Four TO-247 power semiconductors, losing up to 32 W together, must be held upright on a circuit board and cooled by a fan's air that flows along the board. They stand back to back in two pairs 23 mm apart, with their holes 18.85 mm above the board, on ceramic pads 20 mm wide and 1 mm thick that reach from 2.5 to 26.5 mm high; their solder lands begin 5.5 mm from the middle plane and need 3.2 mm to any metal, and the board has two 3.2 mm holes in that plane, 50 mm apart. Neighbouring parts leave 61 mm of length, 21 mm to each side of the plane (13.4 mm in the lowest 13 mm) and 61 mm of height. With eight in each module, the yearly number is 80,000.

The section is the same along the whole length, and 80,000 a year are needed, so this is an aluminium extrusion, sawn to 58 mm and drilled. The packages sit on both faces of a 6 mm spine. Two 3.4 mm cross holes let one screw clamp a package on each side.

The fins have to start above the pads. Six of them, 1.6 mm thick and 34 mm across, stand between 27.4 and 58 mm high and run with the air, with 4.2 mm gaps. They offer about 6 x 4 x 14 x 58 = 19,500 mm². I estimate that the sink runs 30 to 50 K above the air, still to be tested.

At the board the spine narrows to 4.6 mm, which keeps the 3.2 mm to the solder lands along the board's surface; the full 6 mm would leave only 2.5 mm. Through the air the height of this foot counts too: with a mere chamfer, 0.7 mm high, the edge above it would be √(2.5² + 0.7²) = 2.6 mm from the lands, 0.6 mm too near. So the foot stays 4.6 mm wide up to 2.2 mm above the board, with a square step out to 6 mm; that gives √(2.5² + 2.2²) = 3.3 mm, and still ends below the pads. Two M3 threads up through this foot, in holes 9 mm deep, hold the sink to the board, so the semiconductors' leads don't carry it.

The model, in build123d:

```python
"""Heat sink."""

import math
from build123d import *

M3_CLEAR = 3.4
SINK_L, SINK_H, SINK_W, SPINE, SINK_SOLE, SOLE_H = 58, 58, 34, 6, 4.6, 2.2  # the narrow sole keeps 3.2 from the packages' lands along the board, and its height keeps it through the air
FINS, FIN_T, FIN_PITCH = 6, 1.6, 5.8
SINK_SCREW, SINK_TAP, DEVICE_X = 25, 9, 11.5
TO247_HOLE_H = 18.85


def row(count, pitch, y=0):
    return [((k - (count - 1) / 2) * pitch, y) for k in range(count)]


ON_BASE = (Align.CENTER, Align.CENTER, Align.MIN)
CUT = Mode.SUBTRACT

with BuildPart() as sink:
    with BuildSketch(Plane.YZ) as section:
        Rectangle(SPINE, SINK_H, align=(Align.CENTER, Align.MIN))
        with Locations([(0, SINK_H - FIN_T / 2 - k * FIN_PITCH) for k in range(FINS)]):
            SlotOverall(SINK_W, FIN_T)
        fillet([v for v in section.vertices() if math.isclose(abs(v.X), SPINE / 2) and 0 < v.Y < SINK_H - FIN_T / 2], FIN_T / 2)
        with Locations(row(2, SPINE)):  # square steps beside the sole
            Rectangle(SPINE - SINK_SOLE, 2 * SOLE_H, mode=CUT)
    extrude(amount=SINK_L / 2, both=True)
    with BuildSketch(Plane.XZ):
        with Locations(row(2, 2 * DEVICE_X, TO247_HOLE_H)):
            Circle(M3_CLEAR / 2)
    extrude(amount=SPINE, both=True, mode=CUT)
    with Locations(row(2, 2 * SINK_SCREW)):
        Cylinder(3 / 2, SINK_TAP, align=ON_BASE, mode=CUT)

result = sink.part
```
